- An encoder is driven by a tongue in a 4 mm slot. This spring pushes the tongue against one flank of the slot, so that the encoder never lags when the motor reverses.
- Force as fitted: about 15 N, which holds 0.12 N m at the tongue's 8 mm lever.
- Room: a pocket in the tongue's side, 14.4 long and 4 high. Its floor is 1.36 mm from the slot's other flank, on which the spring bears.
- There are two such tongues, each with its spring already in place. One enters its slot lengthwise; the other's slot, with a 0.5 chamfer at its mouth, is pushed on from above.
- In use it slides some hundredths of a millimetre each turn, greased, at up to 112 °C.
- 24,000 a year.

A coil spring won't fit in 1.36 mm, but a bent leaf will. It is cropped from hard 301 strip and formed on a multi-slide. Stainless keeps its force at 112 °C and doesn't rust if the grease dries.

The strip is 0.3 thick and 3.8 wide. A 6 mm flat crown bears on the slot's flank, and two legs slope back at 15° to the pocket's floor, 14 mm apart. Fitted, it is just as deep as the pocket allows. The legs are formed 5° steeper than they sit, so fitting bends each by about 0.36 mm. Legs and crown together then give 7.8 N a leg, close to the 15 N asked. The stress is about 550 MPa, low for hard strip.

The sloping legs are also ramps: the slot's edge presses the spring in as a tongue enters lengthwise. On the other tongue the spring stands 0.36 out, within the slot's 0.5 chamfer.

CAD program (CadQuery, mm):

```python
"""Coupling spring. As fitted: its crown bears on the slot's flank at z = 0, and its two ends in the tongue's pocket."""

import math
import cadquery as cq

SPRING_SPAN = 14
SPRING_CROWN = 6
SPRING_W = 3.8
SPRING_T = 0.3
SPRING_R = 1.5
SPRING_ANGLE = 15


def tan(degrees):
    return math.tan(math.radians(degrees))


SPRING_RISE = (SPRING_SPAN - SPRING_CROWN) / 2 * tan(SPRING_ANGLE)

# the upper side of the strip, square to its ends
end_x = SPRING_SPAN / 2 - SPRING_T * math.sin(math.radians(SPRING_ANGLE))
end_z = SPRING_RISE + SPRING_T * math.cos(math.radians(SPRING_ANGLE))
bend_x = SPRING_CROWN / 2 - SPRING_T * tan(SPRING_ANGLE / 2)

spring = (
    cq.Workplane("XZ")
    .polyline([
        (-SPRING_SPAN / 2, SPRING_RISE),
        (-SPRING_CROWN / 2, 0),
        (SPRING_CROWN / 2, 0),
        (SPRING_SPAN / 2, SPRING_RISE),
        (end_x, end_z),
        (bend_x, SPRING_T),
        (-bend_x, SPRING_T),
        (-end_x, end_z),
    ])
    .close()
    .extrude(SPRING_W / 2, both=True)
    .faces("<Z").edges("|Y").fillet(SPRING_R + SPRING_T)
    .faces("+Z").edges("|Y").fillet(SPRING_R)
)

result = spring
```
